- Job: keep coffee beans out of a gear's teeth, and the teeth's grease away from the beans.
- The gear lies flat and beans drop through its windows, which reach out to 43 mm diameter. Its tooth roots are at 51.5 mm.
- Above and below it a fixed flat ring faces it across a 1.5 mm gap. The upper ring runs from 44.5 to 58 mm diameter, the lower from 38 to 58 mm.
- One seal is needed on each side of the gear.
- The gear turns at about 35 rpm, only while coffee is ground.
- Contact with food and dry coffee dust.
- Two a year.

Only a narrow band of the gear is unbroken, between its windows at 43 mm and its tooth roots at 51.5 mm. The seal has to rub there. I make it a flat ring of 44.5 mm inside and 51 mm outside diameter, so it stays off both the windows and the teeth. The bore equals that of the upper fixed ring, so no edge juts into the falling beans.

White food-grade felt suits slow, dry rubbing. At 35 rpm and a mean radius of 24 mm it slides at under 0.1 m/s. It also gives way, which a plastic washer would not: at 2 mm thick it is squeezed by 0.5 mm in the 1.5 mm gap, and so follows any wobble.

It is cut by laser, since two rings don't justify a punch. Each is glued to its fixed face.

The model, in build123d:

```python
"""Felt seal. One on each face of the wheel keeps the beans from the teeth, and their food-grade grease from the beans."""

from build123d import *

ON = (Align.CENTER, Align.CENTER, Align.MIN)
UNDER = (Align.CENTER, Align.CENTER, Align.MAX)
FELT_D = 51
FELT_BORE = 44.5
FELT_T = 2


def drill(places, d, depth, sink=0):
    """Holes down the -z of each place; sink is the diameter of a 90 degree countersink."""
    with Locations(*places):
        Cylinder(d / 2, depth, align=UNDER, mode=Mode.SUBTRACT)
        if sink:
            Cone(d / 2, sink / 2, (sink - d) / 2, align=UNDER, mode=Mode.SUBTRACT)


d = FELT_D
bore = FELT_BORE
length = FELT_T

with BuildPart() as piece:
    Cylinder(d / 2, length, align=ON)
    drill([Pos(0, 0, length)], bore, length)

result = piece.part
```
